One of the two long members that join the front and rear beams of a 47.5 kg spraying drone. Measured from the rail's middle, the front beam rests 25 mm above the axis and the rear beam hangs 25 mm below it, each on two M5 bolts, 157 and 250 mm from the middle. Leg sockets hang under it on M4 bolts at 51 and 105 mm each way. An arm rest bolts to the outer face 5 and 35 mm forward of the middle, and a bulkhead to the inner face at 208 and 232 mm forward, 9 mm below the axis. Cable and hose clips push into 5 mm holes. At peak thrust each beam lifts its end with 198 N, acting 519 mm from the middle. It lives in rain and spray mist; 10,000 are needed a year.

The beams fix the height at 50 mm, so width and wall are what I choose. A rectangular tube of 20 x 50 x 1.5 mm in 6061-T6, sawn to 524 mm, drilled and anodised, needs no tooling.

One of the worst drilled sections is at the leg bolts, 51 mm from the middle: 198 N × 468 mm = 93 N·m. With its holes the section keeps about 1,900 mm³, which gives 49 MPa, far below yield.

Vertical bolts would crush a hollow tube. Each therefore gets an 8 mm sleeve, which enters through an 8.1 mm hole in one face and stands on the inside of the other, where the hole is only 4.5 or 5.5 mm. The cross bolts for rest and bulkhead have 6.1 mm holes in the outer face for spacers. They sit on or near the mid-height, where bending stress is low.

CAD program (OpenSCAD, mm):

```openscad
// Left rail.

$fn = 96;

RAIL_Z = 529;
RAIL_W = 20;
RAIL_H = 50;
RAIL_WALL = 1.5;
RAIL_LENGTH = 524;
RAIL_R = 2;
RAIL_TOP = RAIL_Z + RAIL_H / 2;
FRONT_Z = RAIL_TOP + 29;
FRONT_DOWN = 48;
RAIL_BOLT_Y = [157, 250];
LEG_HEAD_Y = 78;
SOCKET_SCREW_Y = 27;
REST_Y = -20;
REST_SCREW_Y = 15;
BULKHEAD_Y = -180;
CHEEK_BOLTS = [[-28, -15], [-52, -15]];  // y and z
BELLY_Z = FRONT_Z - FRONT_DOWN;
TRUNK_CLIPS = [[-112, -14], [0, -14], [118, -12]];  // y and z on a rail
FRONT_HOSE_CLIP = [-195, 8];
SPACER_HOLE = 6.1;
CRUSH_SLEEVE_D = 8;
BORE_DEPTH = 4;

SOCKET_SCREWS = [for (end = [-1, 1], k = [-1, 1]) end * LEG_HEAD_Y + k * SOCKET_SCREW_Y];

// y, diameter, and the face that takes the crush sleeve
RAIL_HOLES = [
    for (y = RAIL_BOLT_Y, end = [1, -1]) [end * y, 5.5, end],
    for (y = SOCKET_SCREWS) [y, 4.5, 1]
];

side = -1;

module outline(inset = 0) {
    offset(r = RAIL_R - inset)
        square([RAIL_W - 2 * RAIL_R, RAIL_H - 2 * RAIL_R], center = true);
}

module tube() {
    rotate([90, 0, 0])
        linear_extrude(RAIL_LENGTH, center = true)
            difference() {
                outline();
                outline(RAIL_WALL);
            }
}

// A hole through the top (face = 1) or bottom (face = -1) wall.
module drill_z(face, x, y, d) {
    translate([x, y, face * RAIL_H / 2])
        cylinder(h = 2 * BORE_DEPTH, d = d, center = true);
}

// A hole through the wall at +x (face = 1) or -x (face = -1).
module drill_x(face, y, z, d) {
    translate([face * RAIL_W / 2, y, z])
        rotate([0, 90, 0])
            cylinder(h = 2 * BORE_DEPTH, d = d, center = true);
}

module rail_bores(side) {
    for (hole = RAIL_HOLES, k = [1, -1])
        drill_z(k, 0, hole[0], k == hole[2] ? CRUSH_SLEEVE_D + 0.1 : hole[1]);

    for (bore = [[side, SPACER_HOLE], [-side, 4.5]]) {
        for (k = [1, -1])
            drill_x(bore[0], REST_Y + k * REST_SCREW_Y, 0, bore[1]);
        for (bolt = CHEEK_BOLTS)
            drill_x(bore[0], BULKHEAD_Y + bolt[0], BELLY_Z + bolt[1] - RAIL_Z, bore[1]);
    }

    for (clip = TRUNK_CLIPS)
        drill_x(-side, clip[0], clip[1], 5);
    drill_x(side, FRONT_HOSE_CLIP[0], FRONT_HOSE_CLIP[1], 5);
    drill_z(-1, -side * RAIL_W / 4, 0, 5);
}

difference() {
    tube();
    rail_bores(side);
}
```
